A small fan motor has to be held in front of a freezer's rear wall. Datum: the point where the shaft's axis meets the wall. Two anchors for 4.2 mm screws, driven from the front, sit in the wall 54 mm left and right. The motor's mounting face must be 35 mm from the wall. Its two M4 studs, 10 mm long, point forward 19 mm left and right of the axis.

In front of that face the motor has a nose 29 mm wide and 13 high, with a 14 mm bearing in its middle; from 15 mm below the axis the coil stands 7 mm forward too. Behind it the body is 48 mm wide, reaches 18 mm up and 43 down, and comes within 3 mm of the wall. Air must pass freely round it. Motor and fan weigh about 0.35 kg. Expect -20 °C, frost and thaw. 100,000 a year.

I bridge the motor with a hat-shaped strip of 1 mm galvanised steel, made in a progressive die. The strip is only 26 mm wide, so it ends 2 mm above the motor's coil, and the air passes above and below it.

The bridge's rear face stands 35 mm from the wall, and the motor hangs behind it with its studs through two 4.5 mm holes. The legs are 88 mm apart between their middles: about 19 mm clear of the motor's body on each side, and 5 mm clear of the screw heads. The feet turn outward, so a straight driver reaches the screws from the front. The whole strip is 126 mm long.

A window of 30 x 15.5 mm lets the motor's nose through. It leaves 5 mm of metal above and below, but under 2 mm toward each stud hole. That is acceptable, since the load is only 3.5 N and the nuts clamp the strip to the motor.

The part in CadQuery (millimetres):

```python
"""Motor bracket. The origin is the datum on the wall; z points forward, x up and y to the left."""

import cadquery as cq

LINER_BACK = 430
CLEAR = 4.5
MOTOR_Y = 395
MOTOR_STUDS = 38
BRACKET_T = 1
BRACKET_SCREW_X = 54


def mirrored(half):
    return half + [(-u, v) for u, v in reversed(half)]


t, high, x = BRACKET_T, LINER_BACK - MOTOR_Y + BRACKET_T, BRACKET_SCREW_X
wall = x - 10  # middle of the upright walls
under = mirrored([(-x - 9, 0), (-wall + t / 2, 0), (-wall + t / 2, high - t)])
over = mirrored([(-x - 9, t), (-wall - t / 2, t), (-wall - t / 2, high)])

bracket = cq.Workplane("YZ").polyline(under + over[::-1]).close().extrude(13, both=True)

# inside of the bends, then outside
bracket = (
    bracket.edges("|X")
    .filter(lambda e: abs(e.Center().y) < x and t / 2 < e.Center().z < high - t / 2)
    .fillet(t)
)
bracket = (
    bracket.edges("|X and (<Z or >Z)")
    .filter(lambda e: abs(e.Center().y) < x)
    .fillet(2 * t)
)

holes = (
    cq.Workplane("XY")
    .pushPoints([(0, y) for y in (-x, x, -MOTOR_STUDS / 2, MOTOR_STUDS / 2)])
    .circle(CLEAR / 2)
    .extrude(high + 1)
)
# window for the bearing
window = cq.Workplane("XY").rect(15.5, 30).extrude(high + 1).edges("|Z").fillet(1)

result = bracket.cut(holes).cut(window)
```
